The top cover of a small toy quadcopter shields the wiring and takes a 20 N grip from a child's hand. Taking heights from the ground and plan positions from the body's centre, it stands on a 0.9 mm deck at 25 mm, inside ledges of 21.5 mm radius, where the deck offers four slots of 2.5 × 1.4 mm centred 22.5 mm out on the diagonals and holes at (0, ±16) for 1.2 × 4 mm screws from below. Leads and an aerial beneath it reach 30 mm, a lamp near (-8.5, 7) must show through, propeller tips sweep past on the diagonals 19.7 mm from the centre at 29 to 31 mm, and 200,000 are wanted each year.

I need a light shell that stays clear of the propellers, so the cover is a shallow dome with a 0.9 mm wall: a band from nose to tail between two spherical cheeks. It rises to 33.9 mm, which clears the aerial. On the diagonals it has drawn in to about 17.5 mm radius at 29 mm height, leaving some 2 mm to the blade tips.

Curvature carries the grip. For a closed shell with the crown's mean radius of about 47 mm, 20 N sinks it by 0.4 × 20 × 47 / (2200 × 0.9²) = 0.2 mm. The two slots over the lamp weaken it locally, so that needs a test.

Four tongues drop into the deck's slots and locate the rim. Two bosses, cored to the outer wall, take the screws from below and leave the outside plain. ABS moulds and paints well. The part draws straight off at its rim.

The part in FreeCAD (millimetres):

```python
"""Dome."""

import math
import FreeCAD as App
import Part
from FreeCAD import Vector

CORNERS = {"front left": 225, "front right": 315, "rear right": 45, "rear left": 135}
WALL = 0.9  # the least that ABS fills
DRAFT = 1
DECK_Z = 25
DOME_R, DOME_EDGE_Z, DOME_TOP_Z = 21.4, 25.6, 33.9
BAND_R, BAND_CROWN_R = 32.3, 70
CHEEK_R, CHEEK_X, CHEEK_Z = 36.5, -2.6, -1.9  # the right cheek's radius and centre
STEP_R, STEP_Z, STEP_ANGLE = 19.2, 26.6, 55
STRIP_R, STRIP_ANGLE = 19.9, 36
LEDGE_R, LEDGE_Z, LEDGE_ANGLE = 20.4, 26, 17
TAB_W, TAB_R, TAB_TONGUE = 2.3, 23.1, 1.2
VENTS, VENT_L, VENT_W = ((-8.1, 7.9), (-8.9, 5.9)), 2.2, 0.9
DOME_SCREWS = ((0, -16), (0, 16))
PILOT_D = 1
BOSS_D = 2.8


def lean(height, angle=DRAFT):
    return height * math.tan(math.radians(angle))


HALF_TURNS = (0, 180)


def turned(*profile, start=0, sweep=360):
    """A profile of (r, z) corners, turned about z."""
    points = [Vector(r, 0, z) for r, z in profile]
    face = Part.Face(Part.makePolygon(points + points[:1]))
    solid = face.revolve(Vector(0, 0, 0), Vector(0, 0, 1), sweep)
    return solid.rotated(Vector(0, 0, 0), Vector(0, 0, 1), start)


def cone(r0, z0, r1, z1, **arc):
    return turned((0, z0), (r0, z0), (r1, z1), (0, z1), **arc)


def pilot(mouth, bottom):
    """The cored hole for a thread-forming screw, with its lead-in."""
    r, way = PILOT_D / 2, math.copysign(1, bottom - mouth)
    return turned((0, mouth), (r + 0.2, mouth), (r, mouth + 0.3 * way), (r, bottom), (0, bottom))


def crown(inset):
    """All that lies under the band and both cheeks, which meet in two creases that flare toward nose and tail."""
    half, top, radius = DOME_R + 2, DOME_TOP_Z - inset, BAND_CROWN_R - inset
    axis_z, edge = DOME_TOP_Z - BAND_R, top - radius + math.sqrt(radius**2 - half**2)
    left, right = Vector(-half, edge - axis_z, axis_z), Vector(half, edge - axis_z, axis_z)
    arc = Part.Arc(left, Vector(0, top - axis_z, axis_z), right).toShape()
    sides = Part.makePolygon([right, Vector(half, 0, axis_z), Vector(-half, 0, axis_z), left])
    face = Part.Face(Part.Wire([arc] + sides.Edges))
    solid = face.revolve(Vector(0, 0, axis_z), Vector(1, 0, 0), 180)
    # the spheres' poles lie along y and their seams underneath
    rotation = App.Rotation(Vector(1, 0, 0), 90) * App.Rotation(Vector(0, 0, 1), -90)
    for x in (CHEEK_X, -CHEEK_X):
        cheek = Part.makeSphere(CHEEK_R - inset)
        cheek.Placement = App.Placement(Vector(x, 0, CHEEK_Z), rotation)
        solid = solid.common(cheek)
    return solid


def make_dome():
    top = DOME_TOP_Z + 1
    # the seams of the two walls lie under a tab and in a ledge
    dome = cone(DOME_R, DECK_Z, DOME_R - 0.05, DOME_EDGE_Z, start=45)
    dome = dome.fuse(cone(DOME_R - 0.05, DOME_EDGE_Z, DOME_R - 7, top, start=90))
    dome = dome.common(crown(0))
    # steps along both flanks, which leave the rim strips standing; ledges at nose and tail
    strip_r, strip_z = STRIP_R - 0.1, STEP_Z - 0.15
    foot_r, foot_z = strip_r - (STRIP_R + 1 - strip_r) / 10, strip_z - (top - strip_z) / 10
    for turn in HALF_TURNS:
        step = turned((STEP_R, STEP_Z), (STEP_R + 2.4, STEP_Z - 0.6), (STEP_R + 2.4, top), (STEP_R - 1, top), start=turn - STEP_ANGLE, sweep=2 * STEP_ANGLE)
        strip = turned((foot_r, foot_z), (STEP_R + 4, foot_z), (STEP_R + 4, top), (STRIP_R + 1, top), start=turn - STRIP_ANGLE, sweep=2 * STRIP_ANGLE)
        dome = dome.cut(step.cut(strip))
        dome = dome.cut(turned((LEDGE_R, LEDGE_Z), (DOME_R + 1, LEDGE_Z - 1), (DOME_R + 1, top), (LEDGE_R - 1, top), start=turn + 90 - LEDGE_ANGLE, sweep=2 * LEDGE_ANGLE))
    # four tabs, whose tongues drop into the deck's slots
    root, heel, end_z = DOME_R - 0.6, TAB_R - TAB_TONGUE, DECK_Z - WALL
    profile = ((root, DECK_Z), (heel, DECK_Z), (heel + 0.15, end_z), (TAB_R - 0.15, end_z), (TAB_R, DECK_Z), (TAB_R, DECK_Z + 0.25), (root, DECK_Z + 1.1))
    points = [Vector(r, -TAB_W / 2, z) for r, z in profile]
    tab = Part.Face(Part.makePolygon(points + points[:1])).extrude(Vector(0, TAB_W, 0))
    for angle in CORNERS.values():
        dome = dome.fuse(tab.rotated(Vector(0, 0, 0), Vector(0, 0, 1), angle))
    dome = dome.cut(dome_room())
    r, half = VENT_W / 2, (VENT_L - VENT_W) / 2
    slot = Part.Wire([
        Part.LineSegment(Vector(-half, -r, top), Vector(half, -r, top)).toShape(),
        Part.Arc(Vector(half, -r, top), Vector(half + r, 0, top), Vector(half, r, top)).toShape(),
        Part.LineSegment(Vector(half, r, top), Vector(-half, r, top)).toShape(),
        Part.Arc(Vector(-half, r, top), Vector(-half - r, 0, top), Vector(-half, -r, top)).toShape(),
    ])
    vent = Part.Face(slot).extrude(Vector(0, 0, -6))
    for x, y in VENTS:
        dome = dome.cut(vent.translated(Vector(x, y, 0)))
    return dome.removeSplitter()


def dome_room():
    """The dome's hollow, round its two screw bosses, which are cored to the wall"""
    inner = STEP_R - WALL
    room = turned((0, DECK_Z), (DOME_R - 1.3, DECK_Z), (inner + 1.2, STEP_Z - 1), (inner + 0.3, STEP_Z - 0.8), (inner - 0.3, STEP_Z + 0.3), (inner - 1, DOME_TOP_Z), (0, DOME_TOP_Z), start=90)
    start, wide = STEP_ANGLE + 4, LEDGE_R - 1
    for turn in HALF_TURNS:
        room = room.fuse(turned((inner - 2, DECK_Z), (wide + 0.05, DECK_Z), (wide, STEP_Z), (inner - 2, DOME_TOP_Z - 3.2), start=turn + start, sweep=180 - 2 * start))
    boss = cone(BOSS_D / 2, DECK_Z, BOSS_D / 2 + lean(DOME_TOP_Z - DECK_Z), DOME_TOP_Z)
    core = pilot(DECK_Z, DOME_TOP_Z)
    for x, y in DOME_SCREWS:
        room = room.cut(boss.translated(Vector(x, y, 0)))
        room = room.fuse(core.translated(Vector(x, y, 0)))
    return room.common(crown(WALL))


result = make_dome()
Part.show(result)
```
